Please design the cover for the back of an earthed, rubber-skinned cable connector. It is pulled off by a fitter for each voltage check and pushed back on by hand.

From the connector's rear face inwards:
- the face is 84 mm across, with a 64 mm opening; the conductive rubber lip round it is 3 mm thick;
- behind the lip is room 68 mm across, to 8 mm deep;
- in the middle sits a resin plug, 55.7 mm across, level with the face. It has a well 37 mm across and 10.5 deep, holding a 24 mm brass hexagon with corners turned to 27 mm, which ends 0.5 mm below the face.

The cover has to connect that hexagon electrically to the lip, keep water out when flooded, and stay on. It may stand out 20 mm. Make 20,000 a year.

The cover must conduct, seal and snap, and conductive EPDM does all three in one moulding.

A spigot 65 mm across is squeezed by 0.5 mm a side in the 64 mm opening. Behind the lip its bead, 66.4 mm across, hooks on by the 0.7 mm a side that it stands out from the spigot, little enough to strip from the mould and to pull off by hand.

In the middle a cup with a 25 mm bore goes 10 mm into the well and grips the hexagon's 27 mm corners. From there the current runs through the cover to the lip.

Pushing the cover on would trap air and lift it again. Two grooves, 3 mm wide along the spigot, let the air out under the rim. The rim, 72 mm across, is moulded 0.3 mm low, so it then lies pressed on the rear face and shuts.

A pulling eye with a 7 mm hole stands out 15 mm. The mould parts through it, and one core forms the whole underside.

The model, in FreeCAD:

```python
"""Rear cap."""

import math

import FreeCAD as App
import Part
from FreeCAD import Vector

GRIP = 0.5  # a side, by which the cap's spigot is squeezed in the lip
LIP_R, LIP_L = 32, 3  # the jacket turns in at the rear; this lip holds and earths the cap
RECESS_R, RECESS_L = 34, 8  # room behind the lip for the cap's bead
WELL_DEPTH = 10.5
HEX_R = 13.5
CAP_R, CAP_T, CAP_CROWN, CAP_PRESS = 36, 2.4, 2.8, 0.3  # its rim presses on the jacket's end
SPIGOT_R, SPIGOT_BORE_R, SPIGOT_L, CATCH = LIP_R + GRIP, LIP_R - 2.5, RECESS_L - 0.5, 1.2
VENTS, VENT_W, VENT_R = 2, 3, LIP_R - 1  # air leaves by these grooves and lifts the rim
CUP_R, CUP_BORE_R, CUP_L = 15.5, HEX_R - 1, WELL_DEPTH - 0.5
PULL_R, PULL_HOLE, PULL_T, PULL_X = 7, 7, 4, 8


def profile(*corners):
    """A face through its corners; a third number is the radius of that corner."""
    points = [Vector(corner[0], corner[1], 0) for corner in corners]
    bends = []
    for i, (a, b, *radius) in enumerate(corners):
        point = points[i]
        if not radius:
            bends.append([point])
            continue
        r = radius[0]
        back = (points[i - 1] - point).normalize()
        ahead = (points[(i + 1) % len(points)] - point).normalize()
        half = back.getAngle(ahead) / 2
        start = point + back * (r / math.tan(half))
        middle = point + (back + ahead).normalize() * (r / math.sin(half) - r)
        end = point + ahead * (r / math.tan(half))
        bends.append([start, middle, end])
    edges = []
    for i, bend in enumerate(bends):
        edges.append(Part.LineSegment(bends[i - 1][-1], bend[0]).toShape())
        if len(bend) == 3:
            edges.append(Part.Arc(*bend).toShape())
    return Part.Face(Part.Wire(edges))


part = profile(
    (0, 0), (0, CUP_BORE_R), (3 - CUP_L, CUP_BORE_R), (-CUP_L, HEX_R + 0.5), (-CUP_L, CUP_R, 0.5), (0, CUP_R, 1),
    (0, SPIGOT_BORE_R, 1), (-SPIGOT_L, SPIGOT_BORE_R), (-SPIGOT_L, LIP_R - 0.5), (-LIP_L - 1, LIP_R + CATCH),
    (-LIP_L, LIP_R + CATCH), (-LIP_L, SPIGOT_R), (0, SPIGOT_R), (-CAP_PRESS, CAP_R), (CAP_T, CAP_R, 1.5),
    (CAP_CROWN, PULL_R + 3), (CAP_CROWN, 0)).revolve(Vector(0, 0, 0), Vector(1, 0, 0), 360)

vent = Part.makeBox(SPIGOT_L, RECESS_R - VENT_R, VENT_W, Vector(-SPIGOT_L, VENT_R, -VENT_W / 2))
for i in range(VENTS):
    part = part.cut(vent.rotated(Vector(0, 0, 0), Vector(1, 0, 0), i * 360 / VENTS))

z = -PULL_T / 2
sides = Part.makePolygon([
    Vector(PULL_X, PULL_R, z), Vector(CAP_T, PULL_R, z), Vector(CAP_T, -PULL_R, z), Vector(PULL_X, -PULL_R, z)])
tip = Part.Arc(Vector(PULL_X, -PULL_R, z), Vector(PULL_X + PULL_R, 0, z), Vector(PULL_X, PULL_R, z)).toShape()
pull = Part.Face(Part.Wire(sides.Edges + [tip])).extrude(Vector(0, 0, PULL_T))
pull = pull.cut(Part.makeCylinder(PULL_HOLE / 2, PULL_T, Vector(PULL_X, 0, z)))

result = part.fuse(pull).removeSplitter()
Part.show(result)
```
